Please design the nozzle of a 400 N hydrazine thruster that brakes a Mars lander. Start from the plane where it is butt-welded to a 316L pipe elbow, 33.4 mm outside and 27.8 mm inside.

Gas arrives there at 12.3 bar and about 900 °C, 0.19 kg/s of it. Outside is the thin air of Mars, nearly a vacuum. The thrusters fire in pulses, about 30 s in all.

Thrusters stand side by side with parallel nozzles, 90 mm between axes, and their mouths must stay well clear of one another. Nine are needed a year.

Thrust sets the throat. In near vacuum a nozzle of this kind gives about 1.6 times pressure times throat area. A 16 mm throat has 201 mm², so 1.6 × 1.23 × 201 ≈ 400 N.

Behind the throat a straight 15° cone opens to 56.7 mm, 12.6 times the throat's area. A curved bell would be shorter, but the cone is simple to bore and loses under 2% to spreading. The whole piece is 90 mm long. Its mouth is 59.7 mm outside, which leaves 30 mm to the next one.

It is turned from 316 bar, which welds to the elbow, and the cone is bored from the mouth. The inlet narrows from 27.8 mm to the throat over 11 mm, and the throat runs straight for 3 mm.

Outside, the elbow's 33.4 mm diameter carries on for 41 mm. This leaves 8.7 mm of metal round the throat to soak up heat. From there the wall is 1.5 mm.

The part in FreeCAD (millimetres):

```python
"""Nozzle."""

import math
import FreeCAD as App
import Part
from FreeCAD import Vector


def tan(degrees):
    return math.tan(math.radians(degrees))


ELBOW_D = 33.4
ELBOW_BORE = 27.8
THROAT_D, THROAT_Z, NOZZLE_L, NOZZLE_ANGLE, NOZZLE_WALL = 16, 14, 90, 15, 1.5


def section(*corners):
    """Half the section of a round piece from (diameter, z) corners."""
    points = [Vector(d / 2, 0, z) for d, z in corners]
    return Part.Face(Part.makePolygon(points + points[:1]))


def turned(*corners):
    return section(*corners).revolve(Vector(0, 0, 0), Vector(0, 0, 1), 360)


bell = lambda z: THROAT_D + 2 * (z - THROAT_Z) * tan(NOZZLE_ANGLE)
waist = THROAT_Z + (ELBOW_D - THROAT_D - 2 * NOZZLE_WALL) / 2 / tan(NOZZLE_ANGLE)

result = turned((ELBOW_BORE, 0), (ELBOW_D, 0), (ELBOW_D, waist), (bell(NOZZLE_L) + 2 * NOZZLE_WALL, NOZZLE_L), (bell(NOZZLE_L), NOZZLE_L), (THROAT_D, THROAT_Z), (THROAT_D, THROAT_Z - 3))
Part.show(result)
```
